Please draw the main swinging arm of a gripper finger. Its root is pinned rigidly between two crank plates; its far end carries the finger.

With the first root pin as datum, the second root pin is at (9, 2) and the finger's pin at (39.6, 5). All three are 4 mm ISO 2338 steel pins. The two at the root must be fast in this part. The finger's pin is fixed in the finger's own plates, so this part turns on it through 38.5°. Both the crank plates and the finger's plates stand 20.6 mm apart. The finger pushes back toward the root with up to 230 N, and with about 30 N across. A thin sensor lead must be tied to the part about 27 mm from the datum. Dry, indoors. 3,000 a year.

Two fast pins make link and cranks one rigid body, so their holes are reamed to 3.98 mm for a press fit. The finger's hole is 4.06 mm and runs free.

The part is a bar 10 mm wide and 20 mm thick, which leaves 0.3 mm of play on each side between the plates. The full thickness gives the finger's pin a long bearing, so the finger cannot rock sideways. The pin holes and the window need cuts from two directions, so it is milled from 6061-T6. Anodising protects the running hole.

A window 14 x 12 mm goes through the middle, and the cable tie for the sensor lead passes through it. It leaves 8 x 10 mm of metal, where 230 N gives 2.9 MPa. The 30 N across, some 19 mm from the finger's pin, adds 570 × 6 / (8 × 10²) = 4.3 MPa.

CAD program (FreeCAD, mm):

```python
"""Outer link. Pinned fast between two cranks, so that the fingers always stay parallel.

The datum, the first root pin, is at x = 88, y = 57; z = 0 is the middle of the thickness."""

import math
import FreeCAD as App
import Part
from FreeCAD import Vector

CRANK_PIVOT, LINK_LENGTH, LINK_ANGLE = (62, 30), 73, 26
KNUCKLE_PINS = ((88, 57), (97, 59))
LINK_Z = 10
EYE = 5
OUTER_WINDOW = (115.5, 14, 12)
PIN_TIGHT, PIN_FREE = 3.98, 4.06  # reamed for ISO 2338 pins, 4 m6
INNER_RADIUS = 4  # in the hollow of the bend


def sin(a):
    return math.sin(math.radians(a))


def cos(a):
    return math.cos(math.radians(a))


def polar(r, a, z=0):
    return Vector(r * cos(a), r * sin(a), z)


UP = Vector(0, 0, 1)
OUTER_PIN = Vector(*CRANK_PIVOT, 0) + polar(LINK_LENGTH, LINK_ANGLE)


def bar_outline(a, b, c):
    """A bar with round ends through the spots, which bend to the right at b."""
    a, b, c = Vector(*a), Vector(*b), Vector(*c)
    along_1, along_2 = (b - a).normalize(), (c - b).normalize()
    left_1, left_2 = UP.cross(along_1), UP.cross(along_2)
    middle = (left_1 + left_2).normalize()
    hollow = b - middle * ((EYE + INNER_RADIUS) / middle.dot(left_1))

    p1, p2 = a + left_1 * EYE, b + left_1 * EYE
    p3, p4 = b + left_2 * EYE, c + left_2 * EYE
    p5, p6 = c - left_2 * EYE, hollow + left_2 * INNER_RADIUS
    p7, p8 = hollow + left_1 * INNER_RADIUS, a - left_1 * EYE
    curves = [
        Part.LineSegment(p1, p2),
        Part.Arc(p2, b + middle * EYE, p3),
        Part.LineSegment(p3, p4),
        Part.Arc(p4, c + along_2 * EYE, p5),
        Part.LineSegment(p5, p6),
        Part.Arc(p6, hollow + middle * INNER_RADIUS, p7),
        Part.LineSegment(p7, p8),
        Part.Arc(p8, a - along_1 * EYE, p1),
    ]
    return Part.Face(Part.Wire([curve.toShape() for curve in curves]))


def pin_holes(spots, top, depth, d=PIN_TIGHT):
    return [Part.makeCylinder(d / 2, depth + 2, Vector(*p) + UP * (top - depth - 1)) for p in spots]


def link_window(x, length, width):
    box = Part.makeBox(length, 2 * OUTER_PIN.y, width, Vector(x - length / 2, 0, -width / 2))
    return box.makeFillet(3.2, [e for e in box.Edges if e.BoundBox.YLength > 1])


def outer_link_holes():
    return pin_holes(KNUCKLE_PINS, LINK_Z, 2 * LINK_Z) + pin_holes([OUTER_PIN], LINK_Z, 2 * LINK_Z, PIN_FREE)


outline = bar_outline(*KNUCKLE_PINS, OUTER_PIN)
outline.translate(UP * -LINK_Z)
part = outline.extrude(UP * (2 * LINK_Z))
part = part.cut(link_window(*OUTER_WINDOW))
for pin_hole in outer_link_holes():
    part = part.cut(pin_hole)

result = part
Part.show(result)
```
